Close the opening ahead of a cleaning robot's right drive wheel, and retain the wheel arm's pivot pin. Datum: robot's centre on the floor; x left, y rearward, z up.

The opening spans y -67.4 to -21, from x -69.8 to a slant, (-123, -67.4) to (-134, -55). These are its sizes at z 9; above that its walls lean in by 0.6 degrees. Clear the tyre (x -98 to -116, behind y -31) and arm (beyond x -117, behind y -55). The arm also drops by 22 degrees about its pin, which brings the tyre to y -32.4, the arm's front to y -55.2 and the wheel's motor, x -82 to -117, down to z 14. The 3 mm pin lies at y -63, z 24, from x -84 to -124. Its saddles, at x -87.2, -106.4 and -121.6, open downward and end at z 22.4; between the last two the arm hangs to z 20.5. Tugs press the pin down with 20 N.

Bosses for 2.6 mm screws end at z 14.4, at (-76, -59) and (-89.5, -25.5). Underside: z 10, rising ahead of y -52 to 19.5 from radius 124 to 143, and into the brush's dish, within 32 mm of (-98.5, -87.4). 100,000 yearly.

The cover has to continue the robot's underside, so it is a 2 mm skin of the same shape: flat at z 10, rising at its front into the brush's dish and at its outer corner into the ramp. The mould's parting follows that shape. ABS is stiff enough and moulds cheaply.

Its edge leaves a 0.2 mm seam to the opening, and steps back round the tyre with 1.7 mm at the side and 2.4 mm ahead, of which 1.1 mm is left when the wheel drops. The dropped arm clears the edge by at least 55.6 - 55.2 = 0.4 mm. The edge has the same draft as the opening's walls, 0.6 degrees, narrowing upward from z 9, so the seam stays 0.2 mm all the way up. An upright edge would leave only 0.2 - 12.5 x tan 0.6 = 0.07 mm at the outer corner, z 21.5, and the cover might bind.

Three props, 2.2 x 6.4 mm, stand under the saddles and end at z 22.4, 0.1 mm below the pin. In its section each bears 20 N at 20 / 12 = 1.7 MPa. The round pin touches it only along a 1.9 mm line, though, with a peak of some 76 MPa, about where ABS begins to dent, so tugs may leave a faint mark. The outer two overhang the screws, so a rib along x stiffens the skin; hard tugs need testing.

Two cups reach up to the bosses at z 14.4. They sink the screws' heads, so nothing catches on a rug, and an owner frees the wheel module's pivot with two screws.

The part in CadQuery (millimetres):

```python
"""Right wheel cover. It is drawn on the robot's left, at positive x, and mirrored to the right at the end."""

import math
import cadquery as cq

DRAFT = 0.6
WALL = 2
THIN = 1.6
CLEAR = 2.9  # for 2.6 mm thread-forming screws for plastics
HEAD_ROOM = 5.3
BELLY = 10  # floor clearance
RIM_Z = 19.5  # where the ramps end
RIM_TOP = 25
SIDE_RAMP = (124, 143)  # radii at foot and head
SIDE_RAMP_Y = -52
BRUSH = (98.5, -87.4)  # middle of the side brush's dish
LEDGE_Z = 14.4  # the cover is screwed up against this level
ARM_PIVOT = (-63, 24)
PIVOT_PIN = 3
PIVOT_SADDLES = [87.2, 106.4, 121.6]  # the arm hangs between the last two
COVER_SCREWS = [(76, -59), (89.5, -25.5)]


def level(z):
    return cq.Workplane("XY", origin=(0, 0, z))


def belly(lift=0):
    """All that lies above the underside, raised by lift: flat, a ramp at the side, a dish for the brush."""
    above = level(BELLY + lift).rect(480, 480).extrude(80)

    foot, head = SIDE_RAMP
    start = foot - (head - foot) / (RIM_Z - BELLY)
    zone = (
        level(-1)
        .center(0, (SIDE_RAMP_Y + lift - 240) / 2)
        .rect(480, SIDE_RAMP_Y + lift + 240)
        .extrude(31, taper=DRAFT)
    )
    ramp = (
        cq.Workplane("XZ")
        .polyline([(start, 0), (start, BELLY - 1 + lift), (head, RIM_Z + lift), (235, RIM_Z + lift), (235, 0)])
        .close()
        .revolve(360, (0, 0, 0), (0, 1, 0))
        .intersect(zone)
    )

    inner, outer, top = 20 + lift / 3, 35 + lift / 3, RIM_Z + lift
    slope = math.atan2(RIM_Z - 7.5, outer - inner)
    setback = 22 * math.tan(slope / 2)  # from the corner to the ends of its 22 mm round
    dish = (
        cq.Workplane("XZ", origin=(*BRUSH, 0))
        .moveTo(0, 0)
        .lineTo(0, top)
        .lineTo(inner - setback, top)
        .tangentArcPoint((inner + setback * math.cos(slope), top - setback * math.sin(slope)), relative=False)
        .lineTo(outer, 7.5 + lift)
        .lineTo(outer, 0)
        .close()
        .revolve(360, (0, 0, 0), (0, 1, 0))
    )
    return above.cut(ramp).cut(dish)


# its edge leans in as the opening's walls do
slant = math.atan2(67.2 - 55.6, 133.4 - 122.9)
setback = 3 * math.tan(slant / 2)  # from the corner to the ends of its 3 mm round
cover = (
    level(BELLY - 1)
    .moveTo(133.4, -55.6)
    .lineTo(116.3, -55.6)
    .lineTo(116.3, -33.4)
    .lineTo(96.3, -33.4)
    .lineTo(96.3, -21.2)
    .lineTo(70 + 11, -21.2)
    .tangentArcPoint((70, -21.2 - 11), relative=False)
    .lineTo(70, -67.2 + 11)
    .tangentArcPoint((70 + 11, -67.2), relative=False)
    .lineTo(122.9 - setback, -67.2)
    .tangentArcPoint((122.9 + setback * math.cos(slant), -67.2 + setback * math.sin(slant)), relative=False)
    .close()
    .extrude(RIM_TOP - BELLY + 1, taper=DRAFT)
)
cover = cover.cut(belly(WALL))

# close the pivot's saddles
saddles = (
    level(BELLY)
    .pushPoints([(x, ARM_PIVOT[0]) for x in PIVOT_SADDLES])
    .rect(2.2, 6.4)
    .extrude(ARM_PIVOT[1] - PIVOT_PIN / 2 - 0.1 - BELLY, taper=DRAFT)
)
rib_start, rib_end = PIVOT_SADDLES[0] - 5, PIVOT_SADDLES[2]
rib = (
    level(BELLY)
    .center((rib_start + rib_end) / 2, ARM_PIVOT[0])
    .rect(rib_end - rib_start, 1.4)
    .extrude(RIM_Z - BELLY, taper=DRAFT)
)
cover = cover.union(saddles).union(rib)

# screw cups
cups = level(BELLY + 1).pushPoints(COVER_SCREWS).circle((HEAD_ROOM + 2.8) / 2).extrude(LEDGE_Z - BELLY - 1, taper=DRAFT)
heads = level(BELLY - 1).pushPoints(COVER_SCREWS).circle(HEAD_ROOM / 2).extrude(LEDGE_Z - THIN - BELLY + 1)
shanks = level(BELLY).pushPoints(COVER_SCREWS).circle(CLEAR / 2).extrude(LEDGE_Z - BELLY)
cover = cover.union(cups).cut(heads).cut(shanks)

result = cover.intersect(belly()).mirror("YZ")
```
